A crop-spraying drone of 140 kg lands on rough field edges. It needs one undercarriage piece on each side, joining a front and a rear leg socket.

Datum: the ground below the aircraft's centre; x forward, y to the side, z up.

- Sockets: tops at x = ±209, y = 209, z = 534, leaning outward by 17.5 degrees along the diagonals. Each is 76 mm deep with a 25.2 mm bore. An M5 bolt crosses it 52 mm below the top, level and square to the diagonal. The sockets are slid on the legs first, and then bolted up under the frame together with them.
- A floodlight clamp grips 40 mm of straight, 25 mm round leg, centred 198 mm below the front socket's top.
- Ground contact at least 180 mm ahead of and behind the centre, and 280 mm to the side.
- Stones and stubble up to 120 mm high may stand midway between front and rear.
- Hard landing: 690 N upward at each leg.
- Mud and farm chemicals; 3,000 a year.

One bent tube makes both legs and both feet without a joint near the ground. I use 6061 tube of 25 mm with a 3 mm wall, bought solution-treated (T4), bent and then aged to T6, because it bends more readily before it is hardened. Annealed tube won't do: ageing alone leaves it soft, and it would yield at about 55 MPa. It is cross-drilled for the socket bolts and painted.

All six bends have the same 56 mm radius, so one bending former serves. From each socket the tube follows the leg's lean down to a short foot, 325 mm out to the side. It then rises to run across the middle with 143 mm beneath it, so stones there don't lift the aircraft off its feet.

The foot touches about 105 mm outside the socket's mouth. A landing load of 690 N makes 72 N m there. On a section modulus of 1,022 mm³ that is 71 MPa. The upper leg stays straight past the floodlight's clamp.

The model, in CadQuery:

```python
"""Landing loop."""

from math import cos, radians, sin, sqrt, tan
import cadquery as cq

CLEAR = {3: 3.4, 4: 4.5, 5: 5.5, 6: 6.6, 8: 8.4}     # clearance holes
ARM_Z = 568
BEAM_H = 60
CORNER_T = 4
LEG_D, LEG_WALL, LEG_LEAN, LEG_TOP_R = 25, 3, 17.5, 295
LEG_BEND = 56                                        # the tube bears no tighter bend
LEG_TOP_Z = ARM_Z - BEAM_H / 2 - CORNER_T
HEEL_X, KNEE_X, KNEE_Z = 174, 108, 156
LEG_SHORT = 6
LEG_BOLT = 52


def slope(length, angle):
    return length * tan(radians(angle))


LEG_AXIS = cq.Vector(sin(radians(LEG_LEAN)), 0, -cos(radians(LEG_LEAN)))      # down the leg: x outward along the diagonal, z up


def loop_corners():
    """The left loop's centre line, from front socket to rear socket; both legs lie in the upright planes of the diagonals."""
    out = lambda z: (LEG_TOP_R + slope(LEG_TOP_Z - z, LEG_LEAN)) / sqrt(2)
    top, foot = LEG_TOP_Z + LEG_AXIS.z * LEG_SHORT, LEG_D / 2
    front = [(out(top), out(top), top), (out(foot), out(foot), foot), (HEEL_X, out(foot), foot), (KNEE_X, out(KNEE_Z), KNEE_Z)]
    return [cq.Vector(*p) for p in front] + [cq.Vector(-x, y, z) for x, y, z in reversed(front)]


points = loop_corners()
path = cq.Wire.makePolygon(points).fillet(LEG_BEND)
loop = (
    cq.Workplane(cq.Plane(origin=points[0], normal=points[1] - points[0]))
    .circle(LEG_D / 2)
    .circle(LEG_D / 2 - LEG_WALL)
    .sweep(path)
)

for top, toe, fore in ((points[0], points[1], 1), (points[-1], points[-2], -1)):
    bolt = top + (toe - top).normalized() * (LEG_BOLT - LEG_SHORT)
    hole = (
        cq.Workplane(cq.Plane(origin=bolt, normal=(fore, -1, 0)))
        .circle(CLEAR[5] / 2)
        .extrude(LEG_D / 2 + 0.5, both=True)
    )
    loop = loop.cut(hole)

result = loop
```
